Each of a servo motor's two leads leaves through a window in the casting, and needs a low housing that turns it flat, grips its sheath and seals it to IP52. One design must serve both.

Set the origin on the housing's foot, y along the lead as it leaves. A rubber gasket, 1.2 mm thick as fitted, separates foot and casting; it also fills the space under the lead and pushes it upward. The lead is 8 mm round, with its axis 4 mm above the foot. The window lies between y = −10.5 and 3.3 mm, within 8.5 mm to each side. Threads for M2.5 wait at x = ±7, y = 8 and at x = 0, y = −14.5. The casting's recess is 21.6 mm wide and starts at y = −19.3. Stay under 20 mm in height.

The power lead carries mains-level voltage. The casting gets hot. 12,000 a year.

A hollow shape with ribs, 12,000 times a year beside live wires, suits injection moulding in flame-retardant, glass-filled nylon. The block is 21 x 32 mm and only 11 mm high.

A chamber over the window gives the cores room to turn. From it a channel leads out. Two ribs, each 2.2 mm wide, bite 0.8 mm into the sheath and take the pull on the lead; between them the channel presses only 0.3 mm. The channel flares toward the foot, so it leaves the core of the mould and drops over the lead from above. A small sight hole between the ribs shows that the sheath has passed the outer rib, but not that it fills the inner one, which ends 4 mm further in. Each sheath therefore needs a mark 9 mm from its end, which must just vanish into the block.

Warm nylon creeps under screw heads. The three holes therefore take brass bushes of 4 mm, which stand on the casting and carry the screws' force. They also fix the gasket at 1.2 mm. Walls beside the chamber are 2 mm, and the outside has 1° of draft.

CAD program (CadQuery, mm):

```python
"""Outlet block."""

import cadquery as cq

BLOCK_W = 21
BLOCK_Y = (-19, 13)
BLOCK_H = 11
BLOCK_CHAMFER = (9, 4)
BLOCK_CORNER = 3
BLOCK_WALL = 2
BLOCK_SCREWS = [(-7, 8), (7, 8), (0, -14.5)]
BLOCK_SCREW_SEAT = 6.5
LEAD_D = 8
CHAMBER_Y = (-10.5, 4)
CLAMP_RIB = (0.8, 2.2)  # how far it presses into the sheath, and its width
CLAMP_LAND = 0.3  # how far the channel presses into the sheath between the ribs
SADDLE = (7.8, 2.2, 0.6)  # the gasket's part under the lead: its width and height in the channel, and how far it presses into the sheath
BUSH = (2.7, 4, 7.8)  # bore, outside, length


def block_plan():
    return (
        cq.Sketch()
        .push([(0, sum(BLOCK_Y) / 2)])
        .rect(BLOCK_W, BLOCK_Y[1] - BLOCK_Y[0])
        .reset()
        .vertices()
        .fillet(BLOCK_CORNER)
    )


def lead_channel(r, y):
    """The channel's section at y: round over the lead and flared toward the seat."""
    foot = max(r + 0.15, SADDLE[0] / 2)
    return (
        cq.Workplane("XZ", origin=(0, y, 0))
        .moveTo(-foot, 0)
        .lineTo(foot, 0)
        .lineTo(r, LEAD_D / 2)
        .threePointArc((0, LEAD_D / 2 + r), (-r, LEAD_D / 2))
        .close()
    )


def chamber_plan():
    return (
        cq.Sketch()
        .push([(0, sum(CHAMBER_Y) / 2)])
        .rect(BLOCK_W - 2 * BLOCK_WALL, CHAMBER_Y[1] - CHAMBER_Y[0])
        .reset()
        .vertices()
        .fillet(2)
    )


def block_room():
    """The hollow of an outlet block: a chamber for the cores, and a channel with two ribs that bite the lead's sheath."""
    (rib, width), start, end = CLAMP_RIB, CHAMBER_Y[1], BLOCK_Y[1]
    channel = [(lead_channel(LEAD_D / 2 - bite, a), a - b) for bite, a, b in ((rib, 0, end), (CLAMP_LAND, start + width, end - 1 - width), (0, end - 1, end))]
    room = (
        cq.Workplane("XY")
        .placeSketch(chamber_plan())
        .extrude(BLOCK_H - BLOCK_WALL - 0.3, taper=1)
        .faces(">Z")
        .edges()
        .fillet(1)
    )
    for x in (-1, 1):
        pocket = cq.Solid.makeCone(2.4, 2.25, 6, pnt=cq.Vector(x * 6.2, BLOCK_SCREWS[2][1], 0))
        room = room.union(cq.Workplane(obj=pocket))
    for section, length in channel:
        room = room.union(section.extrude(length))
    return room


block = cq.Workplane("XY").placeSketch(block_plan()).extrude(BLOCK_H, taper=1)
block = block.cut(
    cq.Workplane("YZ")
    .polyline([(BLOCK_Y[0], BLOCK_H - BLOCK_CHAMFER[1]), (BLOCK_Y[0] + BLOCK_CHAMFER[0], BLOCK_H), (BLOCK_Y[0], BLOCK_H)])
    .close()
    .extrude(BLOCK_W, both=True)
)
block = block.cut(block_room())
for x, y in BLOCK_SCREWS:
    # Seats for the bushes
    seat = cq.Solid.makeCone(BUSH[1] / 2 + 0.02, BUSH[1] / 2 - 0.04, BLOCK_SCREW_SEAT, pnt=cq.Vector(x, y, 0))
    head = cq.Solid.makeCone(2.35, 2.45, BLOCK_H - BLOCK_SCREW_SEAT, pnt=cq.Vector(x, y, BLOCK_SCREW_SEAT))
    block = block.cut(cq.Workplane(obj=seat)).cut(cq.Workplane(obj=head))
# A sight hole onto the sheath, outside the inner rib
sight = cq.Solid.makeCone(0.75, 0.85, 4, pnt=cq.Vector(0, BLOCK_SCREWS[0][1], BLOCK_H - 4))
block = block.cut(cq.Workplane(obj=sight))

result = block
```
